Over the door of a control console in 1.52 mm stainless sheet, one part has to join the two front returns to each other and to the side walls, and close the front up to a soffit under the desk. Take the datum at the middle of the front face, level with the returns' top ends: the returns' inner edges are at x = ±290 mm, the side walls' inner faces at ±323.5 mm, each wall has a bend relief from z = 0 to 5 mm that reaches 5.5 mm behind the front face, the soffit meets the front face between z = 5 and 6.5 mm, the desk's underside is 44 mm up, and a lip for the door's foam seal is welded along the part's lower edge, which must be at least 20 mm below the datum to clear the door's folded top. We need 200 a year, for dusty halls.

The part has to lie between the returns and also over them, so its outline is a broad T. The lower part is 579.4 mm wide and hangs 30 mm down between the returns. The upper part is 646.4 mm wide, reaches almost to the side walls, and rises 24 mm. Both are 0.6 mm narrower than their openings: at the full width there would be no play for the folds' tolerance, and a console that comes out narrow wouldn't take the part. The welds fill the gap of 0.3 mm at each side edge.

The two shoulders rest on the returns' top ends, which sets the height for welding without a jig. The soffit meets the upper part with 17 mm of sheet above it, and 20 mm stay free under the desk. Under the soffit, the part doesn't cover the side walls' bend reliefs: behind it a hole 4 mm wide and 5 mm high is left on each side, which would let dust in. Both holes are filled with silicone sealant after the console's last weld, as the heat would spoil it.

It is laser-cut from 1.52 mm stainless 304, the same as its neighbours, so it lies flush with the returns. A single flat piece leaves no joint in the middle of the seal's line.

The part in FreeCAD (millimetres):

```python
"""Door header. It lies between the console's front returns, and over them.

Drawn flat on its back: y is the height over the returns' top ends, and the front face is at z = SHEET.
"""

import FreeCAD as App
import Part
from FreeCAD import Vector

SHEET = 1.52
CONSOLE_WIDTH = 650
RETURN = 35
RETURN_TOP = 826
SILL = 30
HEADER_TOP = 850
PLAY = 0.3  # at each side edge, for the folds' tolerance; the welds fill it

inner, outer, top = CONSOLE_WIDTH / 2 - RETURN - PLAY, CONSOLE_WIDTH / 2 - SHEET - PLAY, HEADER_TOP - RETURN_TOP
half = [(inner, -SILL), (inner, 0), (outer, 0), (outer, top)]
points = [Vector(x, y, 0) for x, y in half + [(-x, y) for x, y in reversed(half)]]
header = Part.Face(Part.makePolygon(points + points[:1])).extrude(Vector(0, 0, SHEET))

result = header
Part.show(result)
```
